Worn suction pads are to be pulled off by hand and replaced at the right angle, so each needs a fixed stem to go on. From the face where pad and arm meet, the rubber's socket is a 12.7 x 8.7 mm oval 6 mm deep with tapered ends, then a 6.7 mm round hole to 15 mm, with 8.3 mm recesses for barbs starting at 8.5 and 13 mm; the rubber grips when stretched by 0.3 mm. On the other side is a 17 mm round boss of printed ABS, which can be cut up to 15 mm deep and has a 6 mm air channel arriving 1 mm off the stem's axis; the pad pulls with up to 40 N, the air is at 60 kPa vacuum, and 25 stems are needed a year.

The stem must hold the rubber, stop it turning and pass air. It is turned from 6061-T6 with a stub to hold it by, and its oval is then milled in one set-up.

The oval is 13 x 9 mm, which stretches the pad's socket by 0.3 mm, and it simply continues 10 mm into the arm. One shape then clocks the stem in the boss and the pad on the stem. To turn, the rubber would have to stretch 2 mm a side.

The shank has about 360 mm² of side for epoxy, so 40 N puts only about 0.11 MPa on the bond. A 2.5 mm wide groove, cut 1 mm into the oval's ends, keys it.

Above the oval a 7 mm post carries two barbs of 8.6 mm, which hold and seal the rubber. The bore is 4 mm: with the channel 1 mm off axis, that is the largest bore that still opens wholly into it.

The part in OpenSCAD (millimetres):

```openscad
// Pad stem.

$fn = 96;
eps = 0.01;

LEAD_IN = 0.5;
STEM_OVAL = [13, 9];  // its length lies along y; to turn on it, the rubber would have to stretch 2 mm a side
// in the arm, and in the pad
STEM_SHANK_L = 10;
STEM_KEY_L = 6;
STEM_KEY_TAPER = 1.5;
STEM_BORE = 4;
// key for the epoxy, midway along the shank
STEM_GROOVE_D = 11;
STEM_GROOVE_W = 2.5;
STEM_POST_D = 7;
STEM_POST_L = 9;
STEM_BARB = 0.8;
STEM_BARB_L = 2;
STEM_BARBS = [2.5, 7];

// Puts a copy at the centre of each round end of the oval.
module oval_ends() {
    for (side = [-1, 1])
        translate([0, side * (STEM_OVAL[0] - STEM_OVAL[1]) / 2])
            children();
}

// The part of the stem that stands in the arm, with a lead-in at its end.
module stem_shank() {
    r = STEM_OVAL[1] / 2;
    difference() {
        translate([0, 0, -STEM_SHANK_L])
            hull()
                oval_ends() {
                    cylinder(h = LEAD_IN, r1 = r - LEAD_IN, r2 = r);
                    translate([0, 0, LEAD_IN])
                        cylinder(h = STEM_SHANK_L - LEAD_IN, r = r);
                }
        translate([0, 0, -STEM_SHANK_L / 2])
            linear_extrude(STEM_GROOVE_W, center = true)
                difference() {
                    circle(r = STEM_GROOVE_D);
                    circle(d = STEM_GROOVE_D);
                }
    }
}

// The part of the stem that stands in the pad: oval key and barbed post.
module stem_head() {
    post = STEM_POST_D / 2;
    key = STEM_KEY_L;
    barbs = [for (z = STEM_BARBS) each [
        [post, key + z],
        [post + STEM_BARB, key + z],
        [post, key + z + STEM_BARB_L]
    ]];
    shoulder = STEM_OVAL[0] / 2 - STEM_KEY_TAPER;
    intersection() {
        rotate_extrude()
            polygon(concat(
                [[0, 0], [shoulder + key, 0], [shoulder, key], [post, key]],
                barbs,
                [[0, key + STEM_POST_L]]
            ));
        linear_extrude(key + STEM_POST_L + eps)
            hull()
                oval_ends()
                    circle(d = STEM_OVAL[1]);
    }
}

difference() {
    union() {
        stem_shank();
        stem_head();
    }
    translate([0, 0, -STEM_SHANK_L - eps])
        cylinder(h = STEM_SHANK_L + STEM_KEY_L + STEM_POST_L + 2 * eps, d = STEM_BORE);
}
```
